Where a heater core leaves its case, the mouth round it must be closed against escaping air. The mouth is 170 mm high and 40 mm front to back. The datum is the face of the core's header that looks at the fins. From there outward the core is 163 mm high for 4.5 mm, then steps in to 161 mm, and beyond 6 mm it narrows steadily from 158.5 mm; front to back it is 35 mm over a 6 mm deep rim, then 32.5 mm, and its shoulders begin to round off at 8 mm. Seals along the top and bottom stop 1 mm inward of the datum and must be met without a gap. The core is pushed in by hand, and its metal reaches 110 C. Each of the 30,000 cores a year takes one.

The core's outline has steps, and a moulded seal would have to copy them. Soft foam wound on tight follows them by itself, so this is a straight strip of adhesive-backed open-cell polyurethane, cut on a rule die and wrapped round the four corners.

It is 5 mm thick. Above and below the 163 mm part, the mouth squeezes it to 3.5 mm; front and back it goes to 3.75 mm over the skirt and 2.5 mm over the rim. Foam of 8 kPa at 30% keeps the push low. The foam and its acrylic adhesive are both grades for 120 C, as the metal reaches 110 C.

The 11 mm width starts 1 mm inward of the datum, where it meets the other seals, and ends at 10 mm. That spans the rim and gives the adhesive some skirt to hold. The ends meet in the middle of one long side, with a 0.2 mm joint.

The band does not fill a square corner: wrapped round the core, it stops over 2 mm short of one, and air would escape there. The case's designer is therefore asked to round the mouth's four corners to a radius of 10 mm. Wound on, the band measures 173 x 42.5 mm, also with 10 mm corners, so the mouth's corners lie (173 - 170) / 2 = 1.5 mm and (42.5 - 40) / 2 = 1.25 mm inside the band's, and squeeze the foam all round the bend.

The part in OpenSCAD (millimetres):

```openscad
// Foam band, drawn as wound. Z=0 is its inner end, 1 mm inward of the brief's datum; Z runs outward.

$fn = 96;
eps = 0.01;

TUBES = 24;
TUBE_PITCH = 6.5;
TUBE_H = 1.5;
SIDE_T = 1;
FIN_H = TUBE_PITCH - TUBE_H;
STACK_H = TUBES * TUBE_PITCH + FIN_H;
BLOCK_H = STACK_H + 2 * SIDE_T;
HEADER_T = 1.2;
HEADER_W = 35;
GAP = 0.05;  // a side, for the filler
TANK_INSET = HEADER_T + GAP;
TANK_W = HEADER_W - 2 * TANK_INSET;
FOAM_T = 5;
BAND_W = 11;  // the foam and its adhesive are both for 120 C
BAND_JOINT = 0.2;  // its ends meet at the back

module rounded_rect(w, h, r) {
    offset(r = r)
        square([w - 2 * r, h - 2 * r], center = true);
}

// Wound on tight: the header's rim sinks a quarter into it, and it sticks to the tank's skirt too
module tank() {
    rounded_rect(TANK_W, BLOCK_H, FOAM_T);
}

module joint() {
    translate([(TANK_W + FOAM_T) / 2, 0])
        square([FOAM_T + 2 * eps, BAND_JOINT], center = true);
}

module band() {
    linear_extrude(height = BAND_W)
        difference() {
            rounded_rect(TANK_W + 2 * FOAM_T, BLOCK_H + 2 * FOAM_T, 2 * FOAM_T);
            tank();
            joint();
        }
}

band();
```
